A strap of 25 x 1.2 mm webbing is sewn to this fitting, which turns on top of a drawing tube's screw cap.

The cap has a fixed pivot, 10 mm in diameter and 4.5 mm high; its axis and foot are your datum. A 16 mm washer covers the pivot's top. The foot is a round seat, 20 mm across, in a well whose floor lies 1.5 mm lower. Stay within 30 mm of the axis, so that the fitting turns freely in the well.

The strap pulls with up to 200 N, two parts sideways to one part up. It must follow the pull while the cap is unscrewed, and the webbing must not fray. The fitting lives outdoors. Yearly need: 50,000.

A flat link is enough: a round eye at one end for the pivot and a bar at the other for the webbing. It is 4 mm thick, which leaves 0.5 mm of play under the washer, and the 10.5 mm eye turns freely on the 10 mm pivot.

The slot is 27 x 4 mm. The bar behind it is 8 mm wide, with edges almost fully round, so the sewn loop does not chafe. The pull's upward part, 89 N, bends the 6 mm rails beside the slot by 89 x 8 = 710 N mm, about 34 MPa in all, which acetal bears.

The bar's middle is 18 mm from the pivot, and the farthest corner lies 28 mm out, inside the well. The nose beyond the eye is nearly 10 mm deep, because it holds the whole pull. I gate the injection mould there, so that no weld line crosses it. The mould parts in the middle plane.

The model, in CadQuery:

```python
"""Cap clip. The strap's end fitting, with a bar for the webbing and an eye that swivels on the cap's pivot.

The origin lies on the pivot's axis, in the middle of the thickness: 2 mm above the pivot's foot.
"""

import cadquery as cq

BOSS_D = 10
PLAY = 0.25
STRAP_W = 25
SLOT_W = STRAP_W + 2
BAR_W = 8
BAR_T = 4
CLIP_W, CLIP_SLOT, CLIP_NOSE, CLIP_BAR = 39, 4, 15, 18  # nose and bar count from the pivot
LIE = 0.1

back = -CLIP_BAR - BAR_W / 2

slot = (
    cq.Workplane("XY")
    .box(CLIP_SLOT, SLOT_W, BAR_T)
    .edges("|Z")
    .fillet(0.8)
    .translate((back + BAR_W + CLIP_SLOT / 2, 0, 0))
)

clip = (
    cq.Workplane("XY")
    .box(CLIP_NOSE - back, CLIP_W, BAR_T)
    .translate(((CLIP_NOSE + back) / 2, 0, 0))
    .edges("|Z and <X")
    .fillet(4)
    .edges("|Z and >X")
    .fillet(14)
    .cut(slot)
    .faces("|Z")
    .edges()
    .fillet(BAR_T / 2 - LIE)
)
clip = (
    clip.faces(">Z")
    .workplane(origin=(0, 0, 0))
    .hole(BOSS_D + 2 * PLAY)
    .edges(cq.selectors.BoxSelector((-1, -1, -BAR_T), (1, 1, BAR_T)))
    .fillet(0.5)
)

result = clip
```
